Batteries and electronics ride on top of a flying camera dolly, and this cover keeps rain off them at up to 9 m/s; crews take it off by hand, without tools, to change packs, and ten are needed a year. Measured from the top of the 60 mm wide frame member that it straddles, the contents stand on a 340 mm round tray and reach, leads aside, 167 mm radius up to 24 mm, then 152 mm up to 196 mm and 88 mm up to 231 mm. Two brackets hold it, at right angles to the member, with faces 178 mm from the axis that lean in 4.5° and an M4 thread 15 mm up, and a light crest stands on its top on four 2.9 mm tapping screws, 83 mm from the axis, two in line with the member and two across it.

Ten covers a year cannot pay for an injection mould, so the shell is formed from ABS sheet over a simple form, trimmed and painted.

A round drum with a shallow dome suits forming. The walls lean in 4.5°, which matches the brackets and frees the shell from its form, and a 22 mm radius eases the sheet over the shoulder. The rim is 364 mm across and the shell 286 mm high, with a 2 mm wall. The shell has 3.3 times the area of its mouth, and forming thins the sheet about as much, so the sheet must start about 7 mm thick, and be blown into a bubble before it meets the form, to keep the wall even. About 9 mm remains to the wall beside the lowest contents, 11 mm at the 196 mm level, and some 16 mm under the dome.

The rim hangs 23 mm below the member's top, so rain drips off below the tray, except at the notches, where it runs off onto the member, 8 mm outside the tray and below the contents. A gap of about 8 mm round the tray vents the inside. Two notches, 62 mm wide and 24 mm high, let the shell straddle the member. Two 4.5 mm holes take thumb screws, and four 3.4 mm holes in the dome take the crest. These four leave 0.25 mm round their screws, where rain would seep through onto the electronics, so the crest's feet are bedded in neutral-cure silicone, which does not attack ABS. It covers the feet's screw holes too, and the screws are driven from inside while it is wet, so that no water follows their threads.

The part in OpenSCAD (millimetres):

```openscad
// Pod cover.

$fn = 96;

CLEAR_3 = 3.4;
CLEAR_4 = 4.5;
TUBE_D = 60;
FRAME_TOP = 490;
POD_SHAPE = [182, 286, 300];  // rim radius, height, dome radius
POD_RIM_Z = 467;
COVER_WALL = 2;
COVER_DRAFT = 4.5;
COVER_SHOULDER = 22;
LUG_W = 14;
LUG_FACE_SCREW = 12;
FIN_CLIP_ANGLE = 16;
TRAY_T = 3;
TRAY_TOP = FRAME_TOP + TRAY_T;
eps = 1;

// How far out a cover lug that stands at height z meets the cover.
function lug_face(shape, rim_z, z) =
    let (inside = shape[0] - (z - rim_z) * tan(COVER_DRAFT) - COVER_WALL / cos(COVER_DRAFT))
    round(100 * sqrt(pow(inside, 2) - pow(LUG_W / 2, 2))) / 100;

POD_LUG_X = lug_face(POD_SHAPE, POD_RIM_Z, TRAY_TOP);
notch = FRAME_TOP - POD_RIM_Z;

function arc(centre, r, from, to, steps, first = 0) =
    [for (i = [first : steps])
        let (a = from + (to - from) * i / steps)
        centre + r * [cos(a), sin(a)]];

// A hole that goes down from just above its face.
module hole(d, depth) {
    translate([0, 0, eps - depth])
        cylinder(d = d, h = depth);
}

// A drafted drum under a shallow dome, its rim on z = 0.
module cover_body(shape, inset = 0, skirt = 0) {
    rim = shape[0] - inset / cos(COVER_DRAFT);
    dome = shape[2] - inset;
    dome_z = shape[1] - shape[2];
    shoulder = COVER_SHOULDER - inset;

    // The shoulder's centre lies one shoulder radius inside both wall and dome.
    b = rim - shoulder / cos(COVER_DRAFT) - dome_z * tan(COVER_DRAFT);
    rise = pow(cos(COVER_DRAFT), 2)
        * (b * tan(COVER_DRAFT) + sqrt(pow((dome - shoulder) / cos(COVER_DRAFT), 2) - b * b));
    out = b - rise * tan(COVER_DRAFT);
    meet = atan2(rise, out);

    rotate_extrude($fn = 288)
        polygon(concat(
            [[0, -skirt], [rim + skirt * tan(COVER_DRAFT), -skirt]],
            arc([out, dome_z + rise], shoulder, COVER_DRAFT, meet, 24),
            arc([0, dome_z], dome, meet, 90, 48, first = 1)
        ));
}

difference() {
    cover_body(POD_SHAPE);
    cover_body(POD_SHAPE, COVER_WALL, eps);

    translate([-1.5 * POD_SHAPE[0], -(TUBE_D + 2) / 2, -eps])
        cube([3 * POD_SHAPE[0], TUBE_D + 2, notch + 1 + eps]);

    for (turn = [0, 180])
        rotate([0, 0, turn + 90])
            translate([POD_LUG_X, 0, TRAY_TOP - POD_RIM_Z])
                rotate([0, -COVER_DRAFT, 0])
                    translate([COVER_WALL + 0.2, 0, LUG_FACE_SCREW])
                        rotate([0, 90, 0])
                            hole(CLEAR_4, 6);

    // sealed with silicone under the crest's feet
    for (turn = [0, 90, 180, 270])
        translate([0, 0, POD_SHAPE[1] - POD_SHAPE[2]])
            rotate([0, FIN_CLIP_ANGLE, turn])
                translate([0, 0, POD_SHAPE[2]])
                    hole(CLEAR_3, 6);
}
```
